- Job: on a cargo tricycle, carry the rear frame's twist from the upright head tube into the back of the load platform. One stands on each side of the head tube.
- Datum: the head tube's axis at the platform's top face; x outboard, y up.
- Head tube: steel, 34.9 mm diameter, vertical.
- Platform's rear member: steel box tube, 19 mm wide, top face at y = 0. Its own joint to the head tube fills the corner between them.
- Rear upright: steel box tube, inner face at x = 322.
- Another part begins at y = 195.
- Load: 210 N m of twist about the fore-and-aft axis, shared by the pair.
- Brake housings and lamp leads run behind this piece and must be tied to it.
- Outdoors, with road salt.
- 600 a year.

The plate has to join three steel members in one plane, so I cut it by laser from 3.04 mm S355 sheet and weld it along all three. It is too large for the tumbler, so its edges are brushed before powder coating.

The seam on the head tube runs from y = 27 to 152. If the whole 210 N m came as a vertical couple between the two seams, 35 mm apart, each would carry 6 kN. Over 125 x 3 mm that is 16 MPa.

The upper edge is one arc, falling from 152 mm at the head tube to 27 mm at the upright, so the plate is deep where the twist enters and has no notch along the way. The inner lower corner is cut off from (17.5, 27) to (47, 0) to clear the weld between head tube and rear member. Three 4 mm holes take cable ties, and there is a 62 x 4 mm slot.

The model, in CadQuery:

```python
"""Lower gusset."""

import cadquery as cq

BOX_H = 38.1
SHEET = 3.04
REAR_UPRIGHT_X = 341
TIE_D, TIE_X = 4, 24
HEAD_D = 34.925

inner, outer = HEAD_D / 2, REAR_UPRIGHT_X - BOX_H / 2

result = (
    cq.Workplane("XY")
    .moveTo(inner, 152)
    .lineTo(inner, 27)
    .lineTo(47, 0)
    .lineTo(outer, 0)
    .lineTo(outer, 27)
    .threePointArc((169, 51), (inner, 152))
    .close()
    .pushPoints([(TIE_X, 74), (TIE_X, 109), (166, 40)])
    .circle(TIE_D / 2)
    .pushPoints([(86, 50)])
    .slot2D(62, TIE_D)
    .extrude(SHEET / 2, both=True)
)
```
